A captive nut pulls a regulator's port tube against the fixed male fitting of a gas line, with a metal gasket between. All distances are in mm from the tube's sealing plane.
- Male fitting: stainless, 9/16-18 UNF (14.29 × 1.411). The standard puts the nut's mouth 12.7 ahead of the plane and its hexagon at 19.05.
- Tube: collar 12.65 wide with its rear face 4.8 behind the plane; neck 8.9 behind that.
- Gasket 11.9 wide, 0.7 thick, to be kept near the centre. Helium must be able to reach it for leak testing.
- Slid back, the nut must clear the plane so that the regulator lifts out. It can go back until it meets a 9.7 wide stub, 23 behind the plane, in a 20 wide recess.
- Gas at 240 bar pushes with 1.2 kN, besides the gasket squeeze. The joint is remade many times; 8,000 a year.

Stainless on stainless threads gall when remade often, so the 316L nut gets a silvered thread. It starts as hexagon bar, 19.05 across flats, and only needs turning and one cross-drilling.

Length is the main choice. At 20.6 mm the nut slides back until its mouth is 2.4 mm behind the sealing plane, and the regulator comes out sideways. Its rear end is turned round, to 18.6 over 3 mm, and enters the recess.

Inside, the 9.1 rear bore leaves a shoulder 3.1 thick to pull on the collar. The thread is 9 mm deep and runs out into a plain 12.9 bore rather than a relief groove, so the gasket has nothing to drop into and sits within 0.5 of centre. Two 1.6 mm holes, level with the sealing plane, let test helium in.

CAD program (FreeCAD, mm):

```python
"""Female nut. Z runs from its rear end (z = 0) to its mouth; with the joint made up, the tube's sealing plane lies at z = NUT_L - NUT_MOUTH = 7.9."""

import math

import FreeCAD as App
import Part
from FreeCAD import Vector

BREAK = 0.2
CHAMFER = 0.5
TAN30 = math.tan(math.radians(30))
CROWN_W = 4  # the 30 degree cone that chamfers the corners of a hexagon, on diameter
CROWN_H = CROWN_W / 2 * TAN30
COLLAR_L = 4.8
NUT_AF, NUT_L, NUT_MOUTH, NUT_BACK_D = 19.05, 20.6, 12.7, 9.1
NUT_M, NUT_PITCH, NUT_CORE, NUT_ENTRY_D, NUT_ENTRY = 14.29, 1.411, 12.9, 15, 1
NUT_THREAD_L = 9  # the thread runs out in the plain bore that centres the gasket
NUT_ROUND_D, NUT_ROUND_L, LEAK_D = 18.6, 3, 1.6


def turn(*outline):
    """Revolves an outline of (diameter, z) about Z."""
    points = [Vector(d / 2, 0, z) for d, z in outline]
    section = Part.Face(Part.makePolygon(points + points[:1]))
    return section.revolve(Vector(0, 0, 0), Vector(0, 0, 1), 360)


def hexagon(across_flats, height):
    radius = across_flats / 2 / math.cos(math.radians(30))
    angles = [math.radians(60 * i) for i in range(6)]
    points = [Vector(radius * math.cos(a), radius * math.sin(a), 0) for a in angles]
    section = Part.Face(Part.makePolygon(points + points[:1]))
    return section.extrude(Vector(0, 0, height))


shoulder, thread_z = NUT_L - NUT_MOUTH - COLLAR_L, NUT_L - NUT_THREAD_L
entry_z, corners = NUT_L - NUT_ENTRY, NUT_ROUND_D + CROWN_W
nut = turn(
    (NUT_BACK_D, 0),
    (NUT_ROUND_D - 2 * CHAMFER, 0),
    (NUT_ROUND_D, CHAMFER),
    (NUT_ROUND_D, NUT_ROUND_L),
    (corners, NUT_ROUND_L + CROWN_H),
    (corners, NUT_L - CROWN_H),
    (NUT_ROUND_D, NUT_L),
    (NUT_ENTRY_D + 2 * BREAK, NUT_L),
    (NUT_ENTRY_D, NUT_L - BREAK),
    (NUT_ENTRY_D, entry_z),
    (NUT_M, entry_z - (NUT_ENTRY_D - NUT_M) / 2),
    (NUT_M, thread_z),
    (NUT_CORE, thread_z - NUT_PITCH),
    (NUT_CORE, shoulder),
    (NUT_BACK_D + 2 * BREAK, shoulder),
    (NUT_BACK_D, shoulder - BREAK),
)
nut = nut.common(hexagon(NUT_AF, NUT_L))
# leak-test holes at the gasket
leak = Part.makeCylinder(LEAK_D / 2, 2 * NUT_AF, Vector(0, -NUT_AF, NUT_L - NUT_MOUTH), Vector(0, 1, 0))
nut = nut.cut(leak).removeSplitter()

result = nut
Part.show(result)
```
